The welded steel base frame of a 750 kg laboratory cabinet needs 240 of these lower members a year, six to a cabinet, each bridging the 1,118.5 mm between a front and a rear rail that are both 40 mm high. Measured back from the front rail, the cabinet's floor sheet lies on top with M4 screws at 50 and 1,000 mm in all but the middle two members, and the side covers' bottom flanges lie under the outer two members on M4 screws at 80, 520 and 960 mm. A levelling castor pushes up from below with as much as 1,470 N, at 1,070 mm on four members and at 910 mm on the other two, and its M12 stem, held in a 12 mm high tapped boss that is welded underneath, ends 3 mm above the member's underside.

The castor load is the largest on this rail. It is worst at 910 mm, where 1,470 N x 910 x 208.5 / 1,118.5 gives about 249 N m.

- **Section:** 40 x 40 mm S235 tube with a 4 mm wall lies flush with both end rails. At the castor hole, its weakest place, it sees about 56 MPa against a yield of 235.
- **Threads:** the 4 mm wall gives M4 one diameter of thread, so the floor and cover screws need no nuts inside a closed tube.
- **Castor holes:** 13 mm, through the lower wall only, to clear the end of the M12 stem.
- **One pattern:** every rail has both castor holes and all five screw holes. Any rail then fits any of the six places, for the price of a few unused holes.

The tube is sawn square to 1,118.5 mm, drilled and tapped, then welded between the rails and powder coated with the frame.

CAD program (build123d, mm):

```python
"""Cross rail, drawn where it stands in the cabinet.

The origin is on the floor under the cabinet's front left corner; y runs back and z up.
The rail's front end, at the front rail, is at y = 70, and its underside is at z = 72.
"""

from math import asin, degrees
from build123d import *

BALL_BEARING_SLIDE_DEEP = 12.7  # thickness, from cabinet to drawer
BALL_BEARING_SLIDE_T = 1.2  # steel thickness
BALL_BEARING_SLIDE_CX = [37, 293, 549]  # screw holes of the cabinet rail, back from the front end
BALL_BEARING_SLIDE_DX = [35, 300, 565]  # screw holes of the drawer rail, back from the front end
PLANETARY_GEAR_MOTOR_PCD = 28  # bolt circle
W, D, H = 2050, 1230, 1630
T = 1.5  # covers and doors, bent at an inside radius of one thickness
CORNER = 95
Z_DECK, SKIN, PLATE = 900, 1.5, 8  # stainless skin on an aluminium plate
Z_PLATE = Z_DECK - SKIN - PLATE
MULLION = 96
BAY = (W - 2 * CORNER - 2 * MULLION) / 3
BAYS = [CORNER + BAY / 2 + i * (BAY + MULLION) for i in range(3)]
MULLIONS = [x + (BAY + MULLION) / 2 for x in BAYS[:2]]
TUBE, BEAM, WALL, INSET = 40, 80, 4, 30  # the wall holds 1 d of M4
HALF = TUBE / 2
CASTOR_H, BOSS_H, PAIR = 60, 12, 36
CASTOR_YS = (1140, 980)
Z_FRAME = CASTOR_H + BOSS_H
Z_FLOOR, Z_BEAM = Z_FRAME + TUBE, Z_PLATE - BEAM
Z_SKIRT, Z_BAND = Z_FRAME - T, Z_BEAM - T
Y_FRONT, Y_REAR = INSET + HALF, D - T - HALF
LEGS = [INSET + HALF, *[x + s * PAIR for x in MULLIONS for s in (-1, 1)], W - INSET - HALF]
CROSS_BEAMS = [LEGS[0], W / 2 - 560, W / 2, W / 2 + 560, LEGS[-1]]
LEG_HOLES = [200, 720]
FLOOR_T = 2
Z_SHELF = Z_FLOOR + FLOOR_T
Z_ROOF = H - 2 * T
Z_RAIL = Z_ROOF - TUBE
OPENING = (CORNER, 1565)
X_MID = sum(OPENING) / 2
POSTS = [OPENING[0] - HALF, OPENING[1] + HALF, W - CORNER + HALF]
REAR_POSTS = [POSTS[0], X_MID, POSTS[2]]
Y_POST, Y_HEAD = 64, 84
Y_CONSOLE = Y_POST + BEAM / 2
Z_SILL = 1030
FILTER = 875
FILTER_Y = 625
FILTER_FRAME = FILTER + TUBE + 10
FILTER_RAILS = [(W - FILTER_FRAME) / 2, (W + FILTER_FRAME) / 2]
LUG = (30, 30, 4)
LIFT = 520
BUMPER_T = 2
Z_LIFT = Z_DECK + BUMPER_T + LIFT
SLIDE_DEEP, SLIDE_T = BALL_BEARING_SLIDE_DEEP, BALL_BEARING_SLIDE_T
Y_SLIDE = 43
Z_SLIDE = 1575
STILE_T = 2
STILE_END = 6
EAR_H = 50
Z_STILE = Z_LIFT + STILE_END
CABLE_XS = [OPENING[0] + SLIDE_DEEP + STILE_T / 2, OPENING[1] - SLIDE_DEEP - STILE_T / 2]
PITCH_R = 20
Y_FORK = 73
Z_FORK = Z_STILE + EAR_H - 8
FORK_W = 10
Y_AXLE = 1110
BLOCK_H = 19
BLOCK_HOLES = 56
Z_AXLE = Z_RAIL - BLOCK_H
Y_WEIGHT = Y_AXLE + PITCH_R
GUIDE_LUG_R = 70
GUIDE_LUG_T = 3
X_MOTOR, BRACKET_T = 1650, 3
HOOD_YS = (130, 1120)
Y_LAMP, LAMP_HOLES = FILTER_Y - FILTER_FRAME / 2, 640
Z_PORTS = 967
X_COVER = 1621
X_SERVICE = 1751
COVER = (74, 72, 15)
COVER_HOLES = 60
SERVICE_HOLES = 24
BOARD, BOARD_HOLES, STANDOFF_H = (260, 110, 1.6), (125, 100, 3, 2), 12
NEST_FLOOR = 10
NEST_HOLES = 60
NESTS = [Pos(380 + 142 * i, 700, Z_DECK) for i in range(3)]
Y_COLUMN = 1030
COLUMN_T = 5
NOZZLE_AT = (139, 930, 1050)
NOZZLE_HOLES = 26
NOZZLE_ARM_T = 6
X_NOZZLE_AXIS = 188
SLIDER_HOLES = (-47, -32)
PIPETTE_AT = (252, 975, 1097)  # the end of its tip cone, parked; the arm takes it to tips, vessels and chute
Z_SOCKETS = (1160, 1230, 1347)  # behind the column: into the nozzle axis, out of it, and into the charger
CLAMP_AT, CLAMP_H, CLAMP_T = (1830, 500), 100, 6  # body clamp for uncapping
TRACK_W = 140
CARRIAGE_H = 42
TRACK_FOOT = 4
WASHER_T = 1.6
ARM_X, ARM_Y = 966, 850
PEDESTAL_H = 58
PEDESTAL_FLANGE = 8
PEDESTAL_PCD = 86
UPPER_ARM, FOREARM, SHOULDER_TILT, ELBOW_BEND, WRIST_TURN = 350, 310, 18, 89, 34
TOOL_PCD = 50  # ISO 9409-1-50-4-M6
JAW_Z = 80
JAW_X = 15
JAW_HOLES = (13, 24)
FINGER_FOOT = 8
Y_BACKPLATE = Y_REAR - HALF - FLOOR_T
SUPPLY_AT = (1750, 330)
CONTROLLER_AT = (1795, 580)
GUARD_XS = (1625, W - 4)
Y_GUARD = 1050
PUMP_AT = (580, 460)
UP, DOWN, LEFT, RIGHT, FRONT, BACK = (0, 0, 1), (0, 0, -1), (-1, 0, 0), (1, 0, 0), (0, -1, 0), (0, 1, 0)
CUT = Mode.SUBTRACT


def seats(xs, ys, zs, way):
    """A grid of places whose z axes point one way."""
    return [Plane((x, y, z), z_dir=way).location for x in xs for y in ys for z in zs]


def circle_of(place, pcd, start=45):
    return [place * Rot(Z=start + 90 * i) * Pos(pcd / 2, 0) for i in range(4)]


def about(middle, span):
    return [middle - span / 2, middle + span / 2]


def on_front(x, z, y=0):
    return Pos(x, y, z) * Rot(X=90)


def on_side(y, z, x=W):
    return Plane((x, y, z), BACK, RIGHT).location


FLIP = Rot(X=180)
JAMBS = [(OPENING[0], RIGHT), (OPENING[1], LEFT)]
SLIDES = [Plane((x, Y_SLIDE, Z_SLIDE), UP, way).location for x, way in JAMBS]
FORKS = [Pos(x, Y_FORK, Z_FORK) * Rot(Z=180 * i) for i, x in enumerate(CABLE_XS)]
FORK_PIN = on_side(0, 0, FORK_W / 2)
BLOCK_XS = POSTS[:2] + FILTER_RAILS[:1]
GUIDE_LUGS = [Pos(x, Y_WEIGHT, Z_SHELF + GUIDE_LUG_T) for x in CABLE_XS]
GUIDE_LUGS += [Pos(x, Y_WEIGHT, Z_BEAM - GUIDE_LUG_T) * Rot(Z=degrees(asin((beam - x) / GUIDE_LUG_R))) * Rot(Y=180) for x, beam in zip(CABLE_XS, CROSS_BEAMS[::3])]
MOTOR = on_side(Y_AXLE, Z_AXLE, X_MOTOR) * FLIP
BOARD_AT = Plane((1780, T + STANDOFF_H, 1400), LEFT, BACK).location
STANDOFFS = [BOARD_AT * hole for hole in GridLocations(*BOARD_HOLES)]
NOZZLE_AXIS = Pos(X_NOZZLE_AXIS, Y_COLUMN, NOZZLE_AT[2] + NOZZLE_ARM_T)
CARRIAGE = Pos(ARM_X, ARM_Y, Z_DECK)
PEDESTAL = CARRIAGE * Pos(Z=CARRIAGE_H)
ARM_BASE = PEDESTAL * Pos(Z=PEDESTAL_H)
TURRET = ARM_BASE * Pos(Z=24)
SHOULDER = TURRET * Pos(Z=76) * Rot(Y=-SHOULDER_TILT)
ELBOW = SHOULDER * Pos(Z=UPPER_ARM) * Rot(Y=-ELBOW_BEND)
WRIST = ELBOW * Pos(Z=FOREARM) * Rot(Y=SHOULDER_TILT + ELBOW_BEND)
HAND_OFFSET = Pos(-56, 58, -80)
HAND = WRIST * HAND_OFFSET * Rot(Z=WRIST_TURN)
TOOL_OFFSET = on_front(0, -34, -50)
TOOL = HAND * TOOL_OFFSET
GRIPPERS = [TOOL, Plane((*CLAMP_AT, Z_DECK + CLAMP_H), FRONT, LEFT).location]
JAWS = [place * Rot(Z=turn) * Pos(JAW_X, 0, JAW_Z) for place in GRIPPERS for turn in (0, 180)]
SIDE_YS = [150, 590, 1030]
SCREWS = {
    "Floor screw": ("ISO7380 M4x10", seats([LEGS[i] for i in (0, 1, 4, 5)], [120, 1070], [Z_SHELF], UP)),
    "Backplate screw": ("ISO7380 M4x10", seats(LEGS[4:], [Y_BACKPLATE], LEG_HOLES, FRONT)),
    "Supply screw": ("ISO7380 M4x6", seats(about(SUPPLY_AT[0], 150), [Y_REAR - HALF], about(SUPPLY_AT[1], 50), BACK)),
    "Controller screw": ("ISO7380 M4x10", seats(about(CONTROLLER_AT[0], 260), [Y_REAR - HALF], about(CONTROLLER_AT[1], 160), BACK)),
    "Pump screw": ("ISO7380 M4x6", seats(about(PUMP_AT[0], 85), about(PUMP_AT[1] + 70, 100), [Z_SHELF + 2], UP)),
    "Deck screw": ("ISO10642 M4x16", seats(CROSS_BEAMS, [110, 630, 1140], [Z_DECK - SKIN], UP)),
    "Lug screw": ("ISO4762 M6x12", seats(POSTS, [Y_CONSOLE + 18], [Z_DECK + LUG[2]], UP) + seats(REAR_POSTS, [Y_REAR - HALF - 18], [Z_DECK + LUG[2]], UP)),
    "Track screw": ("ISO4762 M6x14", seats([390, 830, 1270, 1710], about(ARM_Y, TRACK_W - 16), [Z_DECK + TRACK_FOOT + WASHER_T], UP)),
    "Pedestal screw": ("ISO4017 M5x16", circle_of(PEDESTAL * Pos(Z=PEDESTAL_FLANGE), PEDESTAL_PCD)),
    "Arm screw": ("ISO4017 M5x16", circle_of(ARM_BASE * Pos(Z=-PEDESTAL_FLANGE) * FLIP, PEDESTAL_PCD, 0)),
    "Gripper screw": ("ISO4762 M6x16", [seat for place in GRIPPERS for seat in circle_of(place * Pos(Z=10), TOOL_PCD)]),
    "Finger screw": ("ISO4762 M4x16", [jaw * Pos(x, 0, FINGER_FOOT) for jaw in JAWS for x in JAW_HOLES]),
    "Clamp screw": ("ISO4762 M6x14", seats([CLAMP_AT[0] + 40], about(CLAMP_AT[1], 50), [Z_DECK + CLAMP_T], UP)),
    "Nest screw": ("ISO10642 M5x20", [nest * Pos(0, y, NEST_FLOOR) for nest in NESTS for y in about(0, NEST_HOLES)]),
    "Column screw": ("ISO7380 M5x12", seats([118, 148], [Y_COLUMN + 28], [Z_DECK + COLUMN_T], UP)),
    "Sill screw": ("ISO7380 M4x10", seats([CORNER + COLUMN_T], [Y_COLUMN + 28], [Z_SILL], RIGHT)),
    "Guard screw": ("ISO7380 M4x6", seats([1680, 1930], [Y_GUARD - 11], [Z_SHELF + T], UP) + seats([GUARD_XS[0] - 11], [Y_BACKPLATE - T], [330, 410], FRONT)),
    "Guide screw": ("ISO7380 M4x10", [lug * Pos(Y=-GUIDE_LUG_R) for lug in GUIDE_LUGS]),
    "Fork screw": ("ISO7380 M5x10", [fork * FORK_PIN for fork in FORKS]),
    "Charger screw": ("ISO7380 M4x12", seats([PIPETTE_AT[0]], [Y_COLUMN + COLUMN_T], about(Z_SOCKETS[2], 80), BACK)),
    "Axis screw": ("ISO7380 M4x12", seats([X_NOZZLE_AXIS], [Y_COLUMN + COLUMN_T], [1100, 1290], BACK)),
    "Slider screw": ("ISO4762 M4x16", [NOZZLE_AXIS * Pos(Y=y, Z=-NOZZLE_ARM_T) * FLIP for y in SLIDER_HOLES]),
    "Nozzle screw": ("ISO4762 M4x16", seats(about(NOZZLE_AT[0], NOZZLE_HOLES), [NOZZLE_AT[1]], [NOZZLE_AT[2] + NOZZLE_ARM_T], UP)),
    "Bearing screw": ("ISO4762 M6x16", seats(BLOCK_XS, about(Y_AXLE, BLOCK_HOLES), [Z_RAIL - 6], DOWN)),
    "Motor screw": ("ISO4762 M3x8", circle_of(MOTOR * Pos(Z=BRACKET_T), PLANETARY_GEAR_MOTOR_PCD)),
    "Bracket screw": ("ISO7380 M4x10", seats([X_MOTOR + 20, X_MOTOR + 45], [Y_REAR - HALF - BRACKET_T], [Z_RAIL + HALF], FRONT)),
    "Slide screw": ("wafer M4x6", [slide * Pos(-s, 0, SLIDE_T) for slide in SLIDES for s in BALL_BEARING_SLIDE_CX]),
    "Stile screw": ("wafer M4x6", [slide * Pos(LIFT - s, 0, SLIDE_DEEP - SLIDE_T) * FLIP for slide in SLIDES for s in BALL_BEARING_SLIDE_DX[:2]]),
    "Lamp screw": ("ISO7380 M4x10", seats(about(W / 2, LAMP_HOLES), [Y_LAMP], [Z_RAIL - 2], DOWN)),
    "Filter screw": ("ISO7380 M4x12", seats(FILTER_RAILS, about(FILTER_Y, 700), [Z_ROOF + T + 4], UP)),
    "Hood screw": ("ISO7380 M4x10", seats(FILTER_RAILS, [HOOD_YS[0] - 14, HOOD_YS[1] + 14], [H], UP)),
    "Fascia screw": ("ISO7380 M4x10", seats([X_MID - 600, X_MID, X_MID + 600], [Y_HEAD], [H], UP)),
    "Panel screw": ("ISO7380 M4x10", seats([1650, 1930], [Y_HEAD], [H], UP) + seats([1650, 1930], [Y_FRONT], [Z_DECK + T], UP)),
    "Board screw": ("ISO7045 M3x6", [place * Pos(Z=BOARD[2]) for place in STANDOFFS]),
    "Cover screw": ("ISO7045 M3x16", seats(about(X_COVER, COVER_HOLES), [3 - COVER[2]], [Z_PORTS], FRONT)),
    "Socket screw": ("ISO7045 M3x6", seats(about(X_SERVICE, SERVICE_HOLES), [0], [Z_PORTS], FRONT)),
    "Console screw": ("ISO7380 M4x10", seats(POSTS[1:], [Y_CONSOLE + T], [1000, 1500], BACK)),
    "Band screw": ("ISO7380 M4x10", seats([x for bay in BAYS for x in about(bay, 400)], [Y_FRONT], [Z_BAND], DOWN)),
    "Skirt screw": ("ISO7380 M4x10", seats([LEGS[0], LEGS[-1]], SIDE_YS, [Z_SKIRT, Z_BAND - T], DOWN)),
    "Side screw": ("ISO7380 M4x10", seats([POSTS[0], POSTS[2]], SIDE_YS, [H], UP) + seats([17, W - 17], SIDE_YS, [Z_DECK + T], UP)),
    "Rear panel screw": ("ISO7380 M4x10", seats([LEGS[i] for i in (0, 1, 4, 5)], [D], LEG_HOLES, BACK)),
    "Rear band screw": ("ISO7380 M4x10", seats(CROSS_BEAMS, [D], [Z_BEAM + BEAM / 2], BACK)),
    "Rear wall screw": ("ISO7380 M4x10", seats(REAR_POSTS, [D], [950, 1260, 1560], BACK)),
}
AT = {name.removesuffix(" screw"): places for name, (_, places) in SCREWS.items()}


def slab(size, z0, z1, r=0, at=Pos(), mode=Mode.ADD):
    with BuildSketch(Plane(at).offset(z0)) as outline:
        RectangleRounded(*size[:2], r) if r else Rectangle(*size[:2])
    extrude(outline.sketch, z1 - z0, mode=mode)


def drill(places, d, depth=18):
    with Locations(*places):
        Cylinder(d / 2, depth, align=(Align.CENTER, Align.CENTER, Align.MAX), mode=CUT)


def member(start, way, length, size, *holes):
    """A length of rectangular tube; holes are (places, diameter)."""
    place = Plane(start, BACK if way == RIGHT else RIGHT, way).location
    with BuildPart() as tube:
        slab(size, 0, length, 1.5 * WALL, place)
        slab([side - 2 * WALL for side in size], 0, length, WALL / 2, place, CUT)
        for places, d in holes:
            drill(places, d)
    return tube.part


SQUARE = (TUBE, TUBE)
ACROSS = Y_REAR - Y_FRONT - TUBE

stems = seats(LEGS[:1], CASTOR_YS, [Z_FRAME], DOWN)

result = member((LEGS[0], Y_FRONT + HALF, Z_FRAME + HALF), BACK, ACROSS, SQUARE, (stems, 13), (AT["Floor"] + AT["Skirt"], 4))
```
